The robot's foot hangs from a ball bearing whose outer ring is pressed into a nylon carriage. Near 40 °C that press is almost gone, and the bearing must not drop out. Design the piece that stops it.

Datum: the bearing's axis, on the carriage's underside. The bearing is 32 mm outside and flush with that face. Its inner ring, up to 23.8 mm across, turns with the foot and must stay free. The underside is a 38 mm disc with an 8 mm wide bar across it, rounded at its ends. Two M2 screws go up into the bar at x = −2.5, y = ±30 mm. Two pegs, 2 mm across and 0.5 mm long, stand at x = −2.5, y = ±22 mm.

The foot, a 54 mm disc, turns 1 mm below the underside. It hangs with about 0.4 N; the robot's own weight presses the bearing the other way. Ten a year.

There is only 1 mm between carriage and foot, so this is a flat sheet, 0.5 mm thick. That leaves 0.5 mm for the turning foot. Stainless steel 304 stays stiff at this thickness and needs no coating. It is laser-cut and not tumbled, as it is too thin for that.

The outline follows the underside: a 38 mm disc with an 8 mm wide bar, and 2 mm fillets where they meet. The 29 mm bore leaves a lip 1.5 mm wide under the bearing's outer ring. It clears the inner ring by 2.6 mm all round.

The screws that are already there clamp it through two 2.4 mm holes at y = ±30 mm, so it adds no fasteners. Two more 2.4 mm holes fit over the pegs with 0.2 mm of play all round. They hold the sheet in place while the screws go in. The pegs are as long as the sheet is thick, so they don't reach towards the foot.

CAD program (FreeCAD, mm):

```python
"""Bearing retainer. The rods' screws clamp it under the carriage; the drawn-up foot hangs on it by the turn bearing's outer ring.
The origin is on the bearing's axis, on the sheet's lower face: the carriage's underside is at z = 0.5."""

import FreeCAD as App
import Part
from FreeCAD import Vector
import math

SIDES = (-1, 1)
M2_CLEAR = 2.4
PRINT_PLAY = 0.2
CARRIAGE_D = 38
CARRIAGE_RELIEFS = [(29, 0.8), (25, 3.4)]
RETAINER_T, RETAINER_BORE, RETAINER_R = 0.5, CARRIAGE_RELIEFS[0][0], 2  # under the turn bearing's outer ring, as wide open as the shoulder above it
RETAINER_PEG_D, RETAINER_PEG_Y = 2, 22  # two pegs on the carriage place it
ROD_X = -2.5
ROD_Y = 30
ROD_BOSS_D = 8

# the disc's outline runs into the straight sides of the rod bosses
disc_r = CARRIAGE_D / 2
left, right = ROD_X - ROD_BOSS_D / 2, ROD_X + ROD_BOSS_D / 2
left_y = math.sqrt(disc_r**2 - left**2)
right_y = math.sqrt(disc_r**2 - right**2)
tip_y = ROD_Y + ROD_BOSS_D / 2

outline = Part.Wire([
    Part.Arc(Vector(right, -right_y, 0), Vector(disc_r, 0, 0), Vector(right, right_y, 0)).toShape(),
    Part.LineSegment(Vector(right, right_y, 0), Vector(right, ROD_Y, 0)).toShape(),
    Part.Arc(Vector(right, ROD_Y, 0), Vector(ROD_X, tip_y, 0), Vector(left, ROD_Y, 0)).toShape(),
    Part.LineSegment(Vector(left, ROD_Y, 0), Vector(left, left_y, 0)).toShape(),
    Part.Arc(Vector(left, left_y, 0), Vector(-disc_r, 0, 0), Vector(left, -left_y, 0)).toShape(),
    Part.LineSegment(Vector(left, -left_y, 0), Vector(left, -ROD_Y, 0)).toShape(),
    Part.Arc(Vector(left, -ROD_Y, 0), Vector(ROD_X, -tip_y, 0), Vector(right, -ROD_Y, 0)).toShape(),
    Part.LineSegment(Vector(right, -ROD_Y, 0), Vector(right, -right_y, 0)).toShape(),
])
retainer = Part.Face(outline).extrude(Vector(0, 0, RETAINER_T))

# upright edges where the bosses meet the disc
corners = [
    e for e in retainer.Edges
    if abs(e.CenterOfMass.z - RETAINER_T / 2) < 1e-4
    and CARRIAGE_D / 4 < abs(e.CenterOfMass.y) < CARRIAGE_D / 2
]
retainer = retainer.makeFillet(RETAINER_R, corners)

holes = [Part.makeCylinder(RETAINER_BORE / 2, RETAINER_T)]
for side in SIDES:
    holes.append(Part.makeCylinder(M2_CLEAR / 2, RETAINER_T, Vector(ROD_X, side * ROD_Y, 0)))
for side in SIDES:
    holes.append(Part.makeCylinder(RETAINER_PEG_D / 2 + PRINT_PLAY, RETAINER_T, Vector(ROD_X, side * RETAINER_PEG_Y, 0)))
retainer = retainer.cut(holes)

result = retainer
Part.show(result)
```
